This part joins a drone's camera to its tilt motor, 100 a year. Its datum lies on the tilt axis, in the aircraft's middle plane. The motor's flange faces it 37 mm to the left, with a 12 mm pilot and four M2.5 threads on an 18.5 mm circle at 45 degrees. The camera's mounting plate has its underside 33 mm below the axis and two M3 threads 8 mm behind it, one 2 mm left and one 9 mm right; it must slide 9 mm each way, fore and aft, for balance. The camera's left side is at 22 mm left. It weighs up to 0.7 kg, centred 28 mm right, and jolts reach 3 g. A fixed 3 mm pin, 14.4 mm from the axis and 30 degrees above forward, reaches 2.5 mm past the flange's face and must stop tilt beyond 90 degrees down and 30 up. A sensor, 16 by 15 mm, needs a flat place beside the mounting plate.

One side of the camera is enough to hold it, so I use an L: a strip 30 mm wide, bent once. Aluminium 5052 takes the bend, with an inside radius of 7.5 mm on 5 mm sheet, and the laser cuts the whole outline flat.

The foot has two slots 3.6 mm wide with 18 mm of travel and 4.2 mm of metal beyond each end. They leave 8.4 mm of width; a 3 g jolt, 21 N at 30 mm, gives about 18 MPa there. The 5 mm thickness is therefore for stiffness, and it takes in the stop pin's 2.5 mm.

The upper end is a 36 mm disc round the pilot. Its rim is cut back to 12.4 mm radius over an arc that stops the pin at 45 degrees up and 125 down, so no separate stop is needed. The sensor sits on the foot between slots and bend.

CAD program (FreeCAD, mm):

```python
"""Camera cradle."""

import math
import FreeCAD as App
import Part
from FreeCAD import Vector

M25_CLEAR = 2.9
JOINT_L = 40
FLANGE_PCD = 18.5
STOP_R = 14.4
STOP_ANGLE = 270
STOP_D = 3
TILT_STOP_UP = 45
TILT_STOP_DOWN = 125
NOTCH_R = 12.4
TILT_BACK = 77
TILT_HOUSING_TURN = 120  # keeps its stop pin away from the cradle's leg
CRADLE_T, CRADLE_BEND, CRADLE_X, CRADLE_END, DISC_D, PILOT_HOLE = 5, 7.5, (-23, 7), -16, 36, 12.2
SLIDE_X, SLIDE_YS, SLIDE_TRAVEL, SLIDE_W = -8, (2, -9), 18, 3.6
SHOE_T = 5
CAMERA_Z = 4
CAMERA_LOW = -32


def polar(r, angle):
    return r * math.cos(math.radians(angle)), r * math.sin(math.radians(angle))


def square_on(pcd):
    """Four holes on a circle, at 45 degrees to the axes."""
    return [polar(pcd / 2, 45 + 90 * k) for k in range(4)]


def strap(x, corners, t, bend):
    """The edge view of a bent strip, t thick, whose middle runs down and then towards -y through the corners."""
    (y0, z0), (y1, z1), (y2, z2) = corners
    h = t / 2
    cy, cz = y1 - h - bend, z1 + h + bend  # centre of the bend

    def on_bend(r, angle):
        dy, dz = polar(r, angle)
        return Vector(x, cy + dy, cz + dz)

    outer = [on_bend(bend + t, a) for a in (0, -45, -90)]
    inner = [on_bend(bend, a) for a in (-90, -45, 0)]
    top_in, top_out = Vector(x, y0 - h, z0), Vector(x, y0 + h, z0)
    end_out, end_in = Vector(x, y2, z2 - h), Vector(x, y2, z2 + h)
    edges = [
        Part.LineSegment(top_in, top_out),
        Part.LineSegment(top_out, outer[0]),
        Part.Arc(*outer),
        Part.LineSegment(outer[2], end_out),
        Part.LineSegment(end_out, end_in),
        Part.LineSegment(end_in, inner[0]),
        Part.Arc(*inner),
        Part.LineSegment(inner[2], top_in),
    ]
    return Part.Face(Part.Wire([e.toShape() for e in edges]))


def stop_notch(start, end):
    """The cut-away rim in which the stop pin travels, from one angle to the other."""
    pin = math.degrees(math.asin(STOP_D / 2 / STOP_R))
    rim = [polar(2 * DISC_D, start - pin + (end - start + 2 * pin) * k / 4) for k in range(5)]
    points = [Vector(x, y, -CRADLE_T) for x, y in [(0, 0)] + rim + [(0, 0)]]
    sector = Part.Face(Part.makePolygon(points)).extrude(Vector(0, 0, 2 * CRADLE_T))
    return sector.cut(Part.makeCylinder(NOTCH_R, 4 * CRADLE_T, Vector(0, 0, -2 * CRADLE_T)))


def slot(x, y, z, travel, width, height):
    """A round-ended slot along x, centred on x and y, rising from z."""
    a, r = travel / 2, width / 2
    edges = [
        Part.LineSegment(Vector(x - a, y - r, z), Vector(x + a, y - r, z)),
        Part.Arc(Vector(x + a, y - r, z), Vector(x + a + r, y, z), Vector(x + a, y + r, z)),
        Part.LineSegment(Vector(x + a, y + r, z), Vector(x - a, y + r, z)),
        Part.Arc(Vector(x - a, y + r, z), Vector(x - a - r, y, z), Vector(x - a, y - r, z)),
    ]
    return Part.Face(Part.Wire([e.toShape() for e in edges])).extrude(Vector(0, 0, height))


SHOE_Z = CAMERA_Z + CAMERA_LOW - SHOE_T
CRADLE_Y, CRADLE_Z = TILT_BACK - JOINT_L - CRADLE_T / 2, SHOE_Z - CRADLE_T / 2
TILT_PIN = STOP_ANGLE + TILT_HOUSING_TURN
SLIDE_SCREWS = [(SLIDE_X, y) for y in SLIDE_YS]

x0, x1 = CRADLE_X
side = App.Placement(Vector(0, CRADLE_Y, 0), App.Rotation(Vector(1, 0, 0), 90)).toMatrix()

profile = strap(x0, [(CRADLE_Y, 0), (CRADLE_Y, CRADLE_Z), (CRADLE_END, CRADLE_Z)], CRADLE_T, CRADLE_BEND)
disc = Part.makeCylinder(DISC_D / 2, CRADLE_T, Vector(0, 0, -CRADLE_T / 2))
cradle = profile.extrude(Vector(x1 - x0, 0, 0)).fuse(disc.transformed(side)).removeSplitter()

cuts = [Part.makeCylinder(PILOT_HOLE / 2, 2 * CRADLE_T, Vector(0, 0, -CRADLE_T))]
for x, y in square_on(FLANGE_PCD):
    cuts.append(Part.makeCylinder(M25_CLEAR / 2, 2 * CRADLE_T, Vector(x, y, -CRADLE_T)))
cuts.append(stop_notch(TILT_PIN - TILT_STOP_UP, TILT_PIN + TILT_STOP_DOWN))
for c in cuts:
    cradle = cradle.cut(c.transformed(side))

for x, y in SLIDE_SCREWS:
    cradle = cradle.cut(slot(x, y, CRADLE_Z - CRADLE_T, SLIDE_TRAVEL, SLIDE_W, 2 * CRADLE_T))

result = cradle.removeSplitter()
Part.show(result)
```
